A pair of ball bearings holds a ball screw in a cast housing, and something has to keep their outer rings seated. That is this part; 6,000 a year.

Measure from the screw's axis and the housing's boss face. The outer rings are 22 mm in diameter and stand 0.2 to 0.7 mm proud of the face. The inner rings are 12.5 mm in diameter and turn, as does a 12 mm collar that comes out through the middle. Two M4 threads lie at ±16 mm on a level line. Each screw pulls 1.1 kN, well above the 340 N of thrust. Four casting bosses, 8.3 mm wide, stand in the way: at ±17 mm across, with their near ends 19 mm above and 20 mm below the axis. Two more, 7.3 mm wide, come in from the sides 4 mm above the axis and end 25.4 mm from it. Four housing screws with 7 mm heads are driven past the fitted part, at ±28 mm across, 9 and 23 mm below the axis. Behind the rings there is 12 mm of depth for the part and its screw heads. The space is closed and dry.

The outer rings stand proud, so a flat plate is enough: the screws pull it onto the rings and never onto the boss. It is blanked from 3 mm S355 in one stroke and zinc plated.

The 18 mm bore bears on the outer 2 mm of the rings and clears the turning collar by 3 mm.

The weakest section runs through the bore, where 40 - 18 = 22 mm of width is left. Each screw pulls 1.1 kN about 9.6 mm outside the ring's mean support, which gives about 320 MPa. S355 takes that; soft aluminium sheet would yield. The tightening torque of 0.9 N m must therefore be kept.

Toward the screws the outline tapers to ears. A full rectangle would run into the casting bosses.

CAD program (CadQuery, mm):

```python
"""Bearing stopper. Clamps the fixed bearings' outer rings; z starts on their face, 0.2 to 0.7 mm off the boss, and runs outward"""

import cadquery as cq

CLEAR = {2: 2.4, 3: 3.4, 4: 4.5}
BUFFER_X = 16
SHOULDER_D = 18
RETAINER_T, RETAINER_D, RETAINER_EAR_D = 3, 40, 14


def mirrored(half):
    """A whole outline from its right half."""
    return [*half, *((-x, y) for x, y in reversed(half))]


def retainer_corners():
    x, ear, r = BUFFER_X + RETAINER_EAR_D / 2, RETAINER_EAR_D / 2, RETAINER_D / 2
    return mirrored([(ear, -r), (x, -ear + 1), (x, ear - 1), (ear, r)])


stopper = (
    cq.Workplane("XY")
    .polyline(retainer_corners())
    .close()
    .extrude(RETAINER_T)
    .edges("|Z and (<Y or >Y)")
    .fillet(8)
    .edges("|Z and (<X or >X)")
    .fillet(4)
)
stopper = (
    stopper.faces(">Z")
    .workplane(origin=(0, 0, RETAINER_T))
    .hole(SHOULDER_D)
    .faces(">Z")
    .workplane(origin=(0, 0, RETAINER_T))
    .pushPoints([(BUFFER_X, 0), (-BUFFER_X, 0)])
    .hole(CLEAR[4])
)

result = stopper
```
